Two forks hang on the front of a stacker's carriage, on this part. Their hooks follow ISO 2328 2A: 407 mm over the lips, which are 16 mm wide with 20° flanks. Together they carry 3,000 kg, centred 550 mm ahead of the part. Class 2 ends at 2,500 kg, so this rating holds only with the truck's own forks, whose hooks, like these lips, are made and proof-loaded for it. Each fork is 80 mm wide and can be set 139, 189 or 239 mm from the middle, where an M12 screw reaches 12 mm below the upper lip's edge and locks it. A backing plate 25 mm thick is welded on behind, with its edges 13 mm inside the lips. The welds fill ten 36 mm holes in that plate, eight of them in a row 51 mm below the upper lip's edge, and run round the window for the leads. In front, centred 41 mm above the lower lip, sit a camera with two M5 screws 104 mm apart, 24 mm to the near side, and a sensor 62 mm to the far side, with two M5 screws 20 mm apart across and 48 mm in height, the upper one nearer the middle. Their leads come from behind. One per truck, 150 a year.

The load pulls the upper hooks forward with 29.4 × 0.55 / 0.407 = 40 kN, 20 on each fork. That force pulls the plate away from the backing plate, so it bends it all the way down to the row of plug welds, 51 mm below the lip's edge. Over a fork's width of 80 mm, 20 mm of S355 then bears about 20,000 × 51 / (80 × 20² / 6) = 191 MPa, and yields at 345. At the foot of the lock notch, with 67 mm of lip left beside it, it is 20,000 × 14 / (67 × 20² / 6) = 63 MPa.

The plate is flame-cut, and then both lips are milled, because the hooks need true flanks. At 780 mm it is short enough for an ordinary milling table. Only the upper part is that wide; lower down it is 524 mm, where a fork in its outermost place still bears on 63 of its 80 mm.

Six notches, 12.5 mm wide and 14 mm deep, take the lock screws with 2 mm left below their tips. An M12 hole outside each outer position takes a stop screw, so a fork can't slide off the lower lip. A window of 250 × 225 mm lets the leads through and gives the welder an inner edge, away from the hooks.

CAD program (CadQuery, mm):

```python
"""Hook plate, in the truck's coordinates: the forks point to -x, the near side is -y, and z counts from the floor.
The front face lies at x = -71, and the lower lip's edge at z = 84."""

import math
import cadquery as cq

HOOK_X = (-71, -51)
HOOK_Z = (84, 491)
HOOK_T = HOOK_X[1] - HOOK_X[0]
LIP_W = 16
LIP_ANGLE = 20
FORK_Y = 189
FORK_W = 80


def both(v):
    return -v, v


def unit_screws(y, z, width, height):
    """Two screws at opposite corners of a unit's base plate."""
    return [(y - width / 2 + 10, z + height / 2 - 8), (y + width / 2 - 10, z - height / 2 + 8)]


CARRIAGE_END_Y = 390
CARRIAGE_ARM_Z = 328
NOTCH_W = 12.5
NOTCH_DEEP = 14
NOTCH_PITCH = 50
FLANK_H = (HOOK_T - LIP_W) / math.tan(math.radians(LIP_ANGLE))
FORK_STOPS = [(y, 365) for y in both(FORK_Y + NOTCH_PITCH + FORK_W / 2 + 10)]
CAMERA_SCREWS = [(-24 + y, 125) for y in both(52)]
PALLET_SENSOR = (62, 125, 40, 64)


def make_hook_plate():
    """Its edges are the lips that the fork hooks grip. A stop screw outside the last notch keeps both hooks of a fork on them."""
    plate = (
        cq.Workplane("YZ", origin=(HOOK_X[0], 0, 0))
        .polyline([
            (CARRIAGE_END_Y, HOOK_Z[1]),
            (CARRIAGE_END_Y, CARRIAGE_ARM_Z),
            (262, CARRIAGE_ARM_Z),
            (262, HOOK_Z[0]),
            (-262, HOOK_Z[0]),
            (-262, CARRIAGE_ARM_Z),
            (-CARRIAGE_END_Y, CARRIAGE_ARM_Z),
            (-CARRIAGE_END_Y, HOOK_Z[1]),
        ])
        .close()
        .extrude(HOOK_T)
        .edges("|X")
        .filter(lambda e: abs(e.Center().y) < 300 and 300 < e.Center().z < 400)
        .fillet(15)
    )
    window = (
        cq.Workplane("YZ", origin=(HOOK_X[0], 0, 0))
        .center(0, (175 + 400) / 2)
        .rect(250, 400 - 175)
        .extrude(HOOK_T)
        .edges("|X")
        .fillet(30)
    )
    plate = plate.cut(window)

    for z, inward_by in zip(HOOK_Z, (FLANK_H, -FLANK_H)):
        flank = (
            cq.Workplane("XZ")
            .polyline([(HOOK_X[0] + LIP_W, z), (HOOK_X[1], z), (HOOK_X[1], z + inward_by)])
            .close()
            .extrude(CARRIAGE_END_Y, both=True)
        )
        plate = plate.cut(flank)

    notches = [
        (side, HOOK_Z[1] - NOTCH_DEEP / 2)
        for y in (FORK_Y - NOTCH_PITCH, FORK_Y, FORK_Y + NOTCH_PITCH)
        for side in both(y)
    ]
    return (
        plate
        .pushPoints(notches)
        .rect(NOTCH_W, NOTCH_DEEP)
        .cutBlind(HOOK_T)
        .pushPoints(CAMERA_SCREWS + unit_screws(*PALLET_SENSOR))
        .circle(5 / 2)
        .cutBlind(HOOK_T)
        .pushPoints(FORK_STOPS)
        .circle(12 / 2)
        .cutBlind(HOOK_T)
    )


result = make_hook_plate()
```
